A kettle's whistle cap has to snap shut and also stay open, with one spring for both. Origin at the hinge's pivot, x toward the kettle, z away from the spout.

The spring acts between two points. One is a 2 mm pin in the lever, 5 mm from the pivot; it stands 6 degrees below the x axis when shut and 96 degrees below when open. The other is the inside corner of a fixed bracket lip, 7 mm wide, with a 1.5 mm radius centred on x = 9.5, z = -14.3.

Shut, the spring must hold the cap with at least 35 N mm about the pivot. It may ask for no more than 10 N from a thumb 20 mm away. Room: 11 mm between the lever's cheeks, a 3 mm rivet on the pivot, and a floor at z = -15.8. It works in steam at 100 °C. Make 100,000 a year.

Between those two points the distance shrinks from 15.5 mm when shut to 13.1 mm on dead centre, then grows to 14.6 mm when open. A spring that pushes them apart therefore drives the cap both ways. A straight compression spring would need a guide and a seat at each end, so I use a double torsion spring as the strut.

It is one piece of 1 mm stainless spring wire, 301, formed on a CNC bender. Two loops turn on the pin. Two coils of about 3.4 turns, 5.5 mm in mean diameter, sit 6 mm below the pivot and clear the rivet by 1.25 mm. A cross bar joins the lower legs and rests in the lip's corner. The whole is 10.3 mm wide.

The shape drawn is the fitted one; the free spring stands wider, for preload. I estimate 63 N mm when shut and about 4 N at the thumb, both still to be tested.

The model, in FreeCAD:

```python
"""Cap spring. A double torsion spring, drawn fitted: it thrusts the toggle pin away from the bracket's lip, and so over centre both ways.

Drawn lying on its side, with the origin on the pivot: y here is the hinge's z, away from the spout, and z here runs along the pivot."""

from math import asin, atan2, cos, degrees, radians, sin, sqrt
import FreeCAD as App
import Part
from FreeCAD import Vector

SPOUT_D = 28
FLAT_DEPTH = 0.8
PIVOT_UP = 30.5
STRIP_T, BEND_R = 1.5, 1.5
EAR_R = 5.5
EAR_LEAN = 4
CRANK_R = 5
CRANK_ANGLE = -6
WIRE_D, WIRE_R = 1, 2  # cap spring, and the radius of its loops and corners
COIL_D, COIL_Z, COIL_TURNS, COIL_PITCH, COIL_GAP = 5.5, -6, 3, 1.2, 0.2
PIN_D = 2


def turn(v, angle):
    """A vector turned about z, in degrees."""
    c, s = cos(radians(angle)), sin(radians(angle))
    return Vector(v.x * c - v.y * s, v.x * s + v.y * c, v.z)


FLOOR_Z = SPOUT_D / 2 - FLAT_DEPTH - PIVOT_UP
CRANK = turn(Vector(CRANK_R, 0, 0), CRANK_ANGLE)
CORNER = Vector(EAR_LEAN + EAR_R, FLOOR_Z + STRIP_T + BEND_R, 0)
THRUST = (CRANK - CORNER).normalize()
SPRING_BAR = CORNER - THRUST * (BEND_R - WIRE_D / 2)


def spring_legs():
    """The spring from the side: its upper leg from loop to coil, its lower leg from coil to cross bar, and the degrees of coil between them."""
    def leg(start, end, offset):
        way = turn((end - start).normalize(), -degrees(asin(offset / (end - start).Length)))
        return way, turn(way, 90)

    loop, coil, r = CRANK + THRUST * (WIRE_R - (WIRE_D + PIN_D) / 2), Vector(0, COIL_Z, 0), COIL_D / 2
    (way_in, left_in), (way_out, left_out) = leg(loop, coil, r + WIRE_R), leg(coil, SPRING_BAR, -r)
    upper = Part.makeLine(loop + left_in * WIRE_R, coil - left_in * r)
    lower = Part.makeLine(coil - left_out * r, SPRING_BAR - way_out * WIRE_R)
    return upper, lower, 360 * COIL_TURNS + degrees(way_in.getAngle(way_out))


def wind(start, way, radius, angle):
    """A coil that leaves start along way, turns left and rises along z, and its mirror image across z = 0."""
    out = turn(way, -90)
    centre = start - out * radius
    rotation = App.Rotation(Vector(0, 0, 1), degrees(atan2(out.y, out.x)))
    helix = Part.makeHelix(COIL_PITCH, COIL_PITCH * angle / 360, radius)
    image = helix.mirror(Vector(0, 0, 0), Vector(0, 0, 1))
    helix.Placement = App.Placement(centre, rotation)
    image.Placement = App.Placement(Vector(centre.x, centre.y, -centre.z), rotation)
    return helix.Edges[0], image.Edges[0]


def spring_path():
    """The wire from loop to loop, through both coils and the cross bar, and the loop it starts with."""
    upper, lower, wound = spring_legs()
    up = Vector(0, 0, 1)
    lift = up * ((WIRE_D + COIL_GAP) / 2)
    start, end = [v.Point for v in upper.Vertexes]
    way = (end - start).normalize()
    loops = wind(start + lift, way * -1, WIRE_R, 360)
    coils = wind(end + lift, way, COIL_D / 2, wound)

    across = up * coils[0].Vertexes[-1].Point.z
    foot, toe = [v.Point for v in lower.Vertexes]
    way = (toe - foot).normalize()
    bar_end = SPRING_BAR + across - up * WIRE_R
    middle = toe + across - up * WIRE_R + (way + up) * (WIRE_R / sqrt(2))
    corner = Part.Arc(toe + across, middle, bar_end).toShape()

    edges = [
        Part.makeLine(bar_end, SPRING_BAR - across + up * WIRE_R),
        corner, corner.mirror(Vector(0, 0, 0), up),
        lower.translated(across), lower.translated(across * -1),
        *coils,
        upper.translated(lift), upper.translated(lift * -1),
        *loops,
    ]
    return Part.Wire(edges), loops[0]


path, loop = spring_path()
tip = loop.LastParameter
section = Part.Circle(loop.valueAt(tip), loop.tangentAt(tip) * -1, WIRE_D / 2)
result = path.makePipeShell([Part.Wire(section.toShape())], True, True)
Part.show(result)
```
